The arm that comes with a hobby servo: it turns pushrods, and owners take it off and refit it. Heights are from the tip of the output shaft.

The shaft ends in a 25-tooth spline, 5.9 mm over the teeth and 5.3 mm at the roots, reaching down to −4.2. A 2.6 × 8 mm tapping screw goes into its end; the head is 4.9 mm wide and 2.16 mm high. The servo's case rises to −3.7 around the shaft.

Pushrods end in hooks of 1.4 mm wire. Users want a choice of levers from about 8 mm to at least 15 mm, on both sides of the shaft. The whole arm may rise 6 mm above the shaft's tip, screw included.

A jam gives 0.39 N m. It works outdoors, in dust, from −10 to 50 °C. 200,000 a year.

Wire hooks swivel in the holes and the spline must survive refitting, so the arm is acetal: slippery and tough. Injection moulding forms the small spline at no extra cost; the mould parts under the arms.

The two arms span 39.2 mm, each with 1.5 mm holes at 7.5, 10.5, 13.5 and 16.5 mm. At the outer hole a jam pulls with 0.39 / 0.0165 = 24 N. The arms are 2.3 mm thick and widen toward the middle, where bending reaches only about 9 MPa.

A 7.7 mm hub reaches down to −3.3, 0.4 mm clear of the case. Its socket is 0.02 mm tight on the radius, so the arm has no play on the spline.

A 1 mm web lies between the shaft's tip and the screw head, so the screw clamps it directly. The head sits in a 5.9 mm recess and ends 3.2 mm above the tip. A ring groove bridged by eight ribs thins the thick middle.

The part in build123d (millimetres):

```python
"""Horn. Its origin lies where it seats on the spline's tip."""

from math import cos, pi, radians, sin
from build123d import *

DRAFT, DEEP_DRAFT = 1, 0.5
LEAD_IN = 0.3
EDGE_R = 0.2
ROOT_R = 0.4
SPLINE_D = 5.9
SPLINE_ROOT_D = 5.3
SPLINE_TEETH = 25
SPLINE_TIP = 42.5
SPLINE_GRIP = 0.02  # of the horn's socket, on the radius
HORN_L, HORN_DISC_D, HORN_T, HORN_TOP = 39.2, 12.4, 2.3, 45.3
ARM_ROOT_W, ARM_TIP_W, ARM_TIP_R = 10.4, 4, 2.2
HORN_HUB_D, HORN_FOOT, HORN_SEAT = 7.7, 39.2, 43.5
HORN_RECESS_D, GROOVE_IN_D, GROOVE_OUT_D, GROOVE_DEPTH, HORN_RIBS, HORN_RIB_W = 5.9, 7.1, 8.9, 1, 8, 0.5
HORN_HOLE_D, HORN_HOLE_RADII = 1.5, (7.5, 10.5, 13.5, 16.5)
HORN_SCREW_HOLE = 2.8


def level(z):
    return Plane.XY.offset(z)


def polar(r, angle):
    return r * cos(angle), r * sin(angle)


def drafted(outline, to, draft=DRAFT):
    """A level outline drawn up or down to height `to`, narrowing by its draft."""
    solids = []
    for face in outline.faces():
        z = face.center().Z
        solid = Solid.extrude_taper(face if face.normal_at().Z > 0 else -face, (0, 0, abs(to - z)), draft)
        solids.append(solid if to > z else solid.mirror(level(z)))
    return Part(solids)


def ring_edge(part, z, d):
    """The circular edge at height z whose diameter is nearest to d."""
    rings = part.edges().filter_by(GeomType.CIRCLE).filter_by_position(Axis.Z, z - 0.01, z + 0.01).filter_by(lambda edge: edge.is_closed)
    return min(rings, key=lambda edge: abs(2 * edge.radius - d))


def spline_outline(z, play, angle):
    """The serration of the output shaft, with a tooth at `angle`."""
    pitch = 2 * pi / SPLINE_TEETH
    tooth = [(SPLINE_ROOT_D, -0.42), (SPLINE_D, -0.1), (SPLINE_D, 0.1), (SPLINE_ROOT_D, 0.42)]
    with BuildSketch(level(z)) as outline:
        Polygon([polar(d / 2 + play, radians(angle) + (k + share) * pitch) for k in range(SPLINE_TEETH) for d, share in tooth], align=None)
    return outline.sketch


def discs(z, d, places=((0, 0),)):
    with BuildSketch(level(z)) as outline:
        with Locations(*places):
            Circle(d / 2)
    return outline.sketch


def lead_in(d, at, into, size=LEAD_IN):
    """The cone that chamfers the mouth of a bore, which runs up (1) or down (-1) from there."""
    return Solid.make_cone(d / 2 + size, d / 2 - size, 2 * size, Plane(origin=at, z_dir=(0, 0, into)))


top, seat, foot = (z - SPLINE_TIP for z in (HORN_TOP, HORN_SEAT, HORN_FOOT))
under = top - HORN_T
with BuildPart() as horn:
    with BuildSketch(level(under)) as outline:
        Polygon((HORN_L / 2, -ARM_TIP_W / 2), (HORN_L / 2, ARM_TIP_W / 2), (0, ARM_ROOT_W / 2),
                (-HORN_L / 2, ARM_TIP_W / 2), (-HORN_L / 2, -ARM_TIP_W / 2), (0, -ARM_ROOT_W / 2), align=None)
        fillet(outline.vertices().filter_by(lambda v: abs(v.X) > 1), ARM_TIP_R)
        Circle(HORN_DISC_D / 2)
        fillet(outline.vertices().filter_by(lambda v: 1 < abs(v.X) < HORN_DISC_D / 2 and abs(v.Y) > 1), 3)
    extrude(amount=HORN_T, taper=DRAFT)
    fillet(horn.edges().group_by(Axis.Z)[-1], EDGE_R)
    add(drafted(discs(under, HORN_HUB_D), foot, DEEP_DRAFT))
    fillet(ring_edge(horn, under, HORN_HUB_D), ROOT_R)
    # ring groove, bridged by radial ribs
    with BuildSketch(level(top)):
        Circle(GROOVE_OUT_D / 2)
        Circle(GROOVE_IN_D / 2, mode=Mode.SUBTRACT)
        with PolarLocations(GROOVE_IN_D / 2, HORN_RIBS):
            Rectangle(GROOVE_OUT_D / 2, HORN_RIB_W, mode=Mode.SUBTRACT)
    extrude(amount=-GROOVE_DEPTH, mode=Mode.SUBTRACT)
    add(drafted(discs(top, HORN_RECESS_D), seat), mode=Mode.SUBTRACT)
    extrude(discs(0, HORN_SCREW_HOLE), seat, mode=Mode.SUBTRACT)
    extrude(spline_outline(foot, -SPLINE_GRIP, 0), -foot, mode=Mode.SUBTRACT)
    add(lead_in(SPLINE_ROOT_D + 0.2, (0, 0, foot), 1), mode=Mode.SUBTRACT)
    extrude(discs(under, HORN_HOLE_D, [(side * r, 0) for r in HORN_HOLE_RADII for side in (-1, 1)]), HORN_T, mode=Mode.SUBTRACT)

result = horn.part
```
